A hand sprayer hangs beside a kitchen sink in a steel fork, and this part holds the fork off its wall base, in steam and splashes. The base has a horizontal 12.2 mm hole through a boss that ends 21 mm from the wall, with an M5 set screw coming up from below at 16 mm; the back of the fork, a 10 mm rod, has to be carried at a point 64 mm from the wall and 34.5 mm above the hole's axis, with the fork rising outward at 50 degrees. Someone may tug the hanging hose with 100 N, which acts down on the fork about 69 mm from the wall.

The tug bends the arm most where it leaves the boss, 48 mm from the load: 4.8 N·m. A 12 mm round rod has a modulus of 170 mm³, so the stress is 28 MPa, low for mild steel. Mild steel also welds easily to the fork.

The rod is bent once, by 50 degrees on a 24 mm radius, two diameters. The bend starts about 3 mm outside the boss, so the part in the hole is straight and slides in. The far end is cut square and meets the back of the fork for a weld.

The set screw alone could let the arm turn under a sideways knock, so it stands in a 5.2 mm hole drilled 2.6 mm into the underside. Arm and fork are powder coated after welding. The end in the hole is masked, because 0.1 mm of powder all round would use up the whole 0.2 mm of play. Left bare, it would rust from splashes that creep into the hole, so arm and fork are zinc plated, 8 µm thick, between welding and powder coating; that takes only 0.016 mm of the play.

CAD program (CadQuery, mm):

```python
"""Hook arm. z runs outward from the arm's inner end, which stands 3 mm off the wall; +x is up."""

from math import cos, radians, sin, tan
import cadquery as cq

HOOK_FLOOR = 3
SET_SCREW_Z = 16
ARM_D = 12
ARM_R = 24
ARM_LEGS = (32.5, 45)
ARM_ANGLE = 50
DIMPLE_D = 5.2
DIMPLE_DEPTH = 2.6


def drilled(plane, d, mouth, depth, point=140):
    """A blind hole with a drill's point."""
    tip = depth + d / 2 / tan(radians(point / 2))
    return (
        plane.polyline([(mouth, 0), (mouth, d / 2), (depth, d / 2), (tip, 0)])
        .close()
        .revolve(360, (0, 0), (1, 0))
    )


def step(point, length, angle):
    """The point that lies length further on, at angle from +z toward +x."""
    return point[0] + length * sin(radians(angle)), point[1] + length * cos(radians(angle))


corner = (0, ARM_LEGS[0])
tangent = ARM_R * tan(radians(ARM_ANGLE / 2))

ARM_PATH = (
    cq.Workplane("XZ")
    .moveTo(0, 0)
    .lineTo(0, ARM_LEGS[0] - tangent)
    .tangentArcPoint(step(corner, tangent, ARM_ANGLE), relative=False)
    .lineTo(*step(corner, ARM_LEGS[1], ARM_ANGLE))
)

arm = cq.Workplane("XY").circle(ARM_D / 2).sweep(ARM_PATH)

dimple = drilled(
    cq.Workplane("XZ", origin=(-ARM_D / 2, 0, SET_SCREW_Z - HOOK_FLOOR)),
    DIMPLE_D, -1, DIMPLE_DEPTH, 118,
)

result = arm.cut(dimple)
```
